- Takes heat from the power transistors of a drone's motor controller and gives it to the air that moves past in flight: about 5 W for long periods, 16 W for 10 s.
- Datum: board centre, y forward.
- Lies on two adhesive gap pads, each 5 x 50 mm and 2 mm thick, centred at x = ±21.3.
- Four rubber grommets rise through it on a 30.5 mm square. They taper from 6.5 mm at the board to 5.5 mm at the top, and are the only thing to locate it.
- Another board lies 5 mm above the pads.
- Battery leads, 4.2 mm thick, rise at (±5.5, -25). Two coils stand at the opposite end, within 12 mm of the centreline.
- Twelve motor leads, 2.8 mm thick, lie on the board and end at x = ±26.3, y = ±2.85, ±8.55 and ±22.2. Two capacitor legs, 1.4 mm thick with their sleeves, rise at (14.5, -26.8) and (18, -26.8). All are live.
- A foam strip is glued on top, from x = 19.8 to 23.8 and y = -19 to 7.
- 12,000 a year.

Heat enters along two strips and has to spread between them, so I use one flat aluminium sheet across both pads, 47.6 x 50 mm. The pads limit the flow more than the metal: 2 mm at 3 W/mK over 500 mm² costs about 21 K at 16 W. A 1 mm sheet leaves 4 mm of air below the upper board.

The four holes are 6.9 mm, so the sheet slips over the grommets' widest part and is still held in place sideways. A notch 24 mm wide and 5 mm deep at each end clears the battery leads and the coils. Between the notches and the grommet holes at least 2.5 mm of metal remains. The sheet ends flush with the pads, which puts its edges 1.1 mm from the motor leads and the capacitor legs when it is centred. The grommets have tapered to 6.1 mm at its underside, so it can sit 0.4 mm off centre and leave only 0.7 mm. It can't grow outward there.

The shape is flat, with rounded corners and round holes, so a stamping die makes it in 5052-H32. It is tumbled to take off the burrs, then anodised black, which helps it radiate and insulates its surface.

The part in CadQuery (millimetres):

```python
"""Heat spreader. It lies on the gap pads, and the four grommets locate it"""

import cadquery as cq

STACK = 30.5  # 30.5 mm board pattern, four M3
GROMMET_D = 6.5
GAP_PAD, GAP_PAD_X = (5, 50, 2), 21.3  # on the two rows of transistors
SPREADER_T, SPREADER_R, SPREADER_PLAY, SPREADER_NOTCH = 1, 1, 0.4, (24, 5)  # the notches leave the battery's pads and the two coils free

SPREADER_HOLE, SPREADER_X, SPREADER_Y = GROMMET_D + SPREADER_PLAY, GAP_PAD_X + GAP_PAD[0] / 2, GAP_PAD[1] / 2

plate = (
    cq.Workplane("XY")
    .rect(2 * SPREADER_X, 2 * SPREADER_Y)
    .extrude(SPREADER_T)
    .pushPoints([(0, -SPREADER_Y), (0, SPREADER_Y)])
    .rect(SPREADER_NOTCH[0], 2 * SPREADER_NOTCH[1])
    .cutBlind(SPREADER_T)
    .edges("|Z")
    .fillet(SPREADER_R)
    .faces(">Z")
    .workplane(origin=(0, 0, SPREADER_T))
    .rarray(STACK, STACK, 2, 2)
    .hole(SPREADER_HOLE)
)

result = plate
```
